Mill scale falls into the greased ways of a machine slide. Each end of its two guide shoes needs something that sweeps the ways clean ahead of the bronze pads.

- The shoe runs between two hardened, ground ways that face each other 56 mm apart. Each way is 32 mm wide.
- The shoe's end face is 46 mm across, in the direction from way to way, and 48 mm wide, but only 32 mm across over the first 13 mm of that width; pads on its sides, from 16 to 46 mm, bring it to 55.9 mm. The ways cover the strip from 15 to 47 mm of that width.
- Two M5 threads lie on the face's centre lines, 18 mm apart along the 48 mm. A 2 mm steel keeper, 53 x 48 mm, goes on top, under M5 x 16 screws.
- At the top of the stroke the ways end 5 mm beyond the shoe.
- Stroke 105 mm at 9 mm/s, in grease. It must not score the ways, and is replaced when worn.
- 600 a year.

A soft sweeper that also holds grease suits ground ways better than a metal scraper, and at 9 mm/s there is no heat to worry about. I take felt and cut it flat; there is nothing to form.

The piece is 57 mm across for a gap of 56, so each edge presses on its way by 0.5 mm. The keeper is 53 mm, which leaves 2 mm of felt standing free beyond it at each side to flex. The width follows the shoe's 48 mm, so the felt covers the whole 32 mm of both ways.

It is 5 mm thick. At the top of the stroke the ways reach just that far past the shoe, so the felt never runs off their ends and catches on the way back.

Two 5.5 mm holes, 18 mm apart, pass the keeper's screws. The shape is symmetrical, so it fits all four places either way round.

CAD program (build123d, mm):

```python
"""Way wiper. Felt on each end of a shoe that sweeps the scale off liner and gib"""

from build123d import *

CUT = Mode.SUBTRACT
CLEAR = {4: 4.5, 5: 5.5, 6: 6.6, 8: 9, 10: 11, 12: 13.5}
SHEET = 2
COVER_Y = 16
PLATE_T = 25
FRONT_Y = COVER_Y + SHEET
REAR_Y = 106
ROOM_Y = FRONT_Y + PLATE_T
BAR_SEAT = 4
LINER_T = 6
GIB_T = 8
GIB_GAP = 1
LINER_Y, GIB_Y = ROOM_Y - BAR_SEAT + LINER_T, REAR_Y + BAR_SEAT - GIB_GAP - GIB_T  # their running faces
WAY_GAP = GIB_Y - LINER_Y
SHOE_T = 48
FELT_T = 5
FELT_NIP = 0.5
WIPER_SCREWS = (-9, 9)
width = WAY_GAP + 2 * FELT_NIP
t = FELT_T

with BuildPart() as part:
    with BuildSketch():
        RectangleRounded(SHOE_T, width, 1)
        with Locations(*[(x, 0) for x in WIPER_SCREWS]):
            Circle(CLEAR[5] / 2, mode=CUT)
    extrude(amount=t)

result = part.part
```
